- One of four soft links from which a drone's camera-like instrument hangs, to keep rotor vibration (48 to 80 Hz) out of its aim.
- It joins two parallel metal sheets, each 2 mm thick, with facing sides 20 mm apart. Each has an 8 mm hole on the damper's axis.
- The axis leans 40° from the vertical.
- Load: 3 N steady, 9 N in a hard landing.
- A 0.8 mm safety wire must pass through the middle and return 20 mm from the axis.
- Fitted and replaced by hand, without tools.
- Used outdoors in frost and heat.

Silicone stays soft in frost, where many rubbers stiffen and would pass on vibration. The piece is pressed in a mould that parts along its axis, round a pin.

The body is a barrel of 14 mm with a waist of 9.5 mm near each end. The waists let the ends tilt and shift sideways, while the thick middle keeps the link from folding up.

Each end buttons into its sheet. A 12 mm shoulder rests on the inner side, an 8 mm neck fills the hole, and an 11.5 mm head holds behind it. The head tapers to 8 mm, so it can be pulled through by hand.

A 4.5 mm bore runs from end to end. It passes the wire with room to move and lets the heads squeeze as they enter.

The neck is the weakest section, 34 mm². At 9 N it sees 0.26 MPa. How much vibration the damper stops must be tested.

CAD program (build123d, mm):

```python
"""Damper."""

from build123d import *

SHEET = 2
DAMPER_LENGTH = 20
DAMPER_NECK = 8
DAMPER_BORE = 4.5
ADD = Mode.ADD


def spun(profile, on=Plane.XY):
    """The profile's (diameter, z) points revolved about the plane's normal."""
    return Solid.revolve(Face(Wire.make_polygon([(d / 2, 0, z) for d, z in profile])), 360, Axis.Z).moved(on.location)


def turn(profile, on=Plane.XY, mode=ADD):
    add(spun(profile, on), mode=mode)


end = DAMPER_LENGTH / 2
half = [(14, 2), (12.5, 5), (9.5, end - 2.5), (12, end - 1.5), (12, end), (DAMPER_NECK, end), (DAMPER_NECK, end + SHEET), (11.5, end + SHEET), (11.5, end + SHEET + 0.8), (8, end + SHEET + 2.4), (DAMPER_BORE, end + SHEET + 2.4)]
with BuildPart() as damper:
    turn([*half, *[(d, -z) for d, z in reversed(half)]])

result = damper.part
```
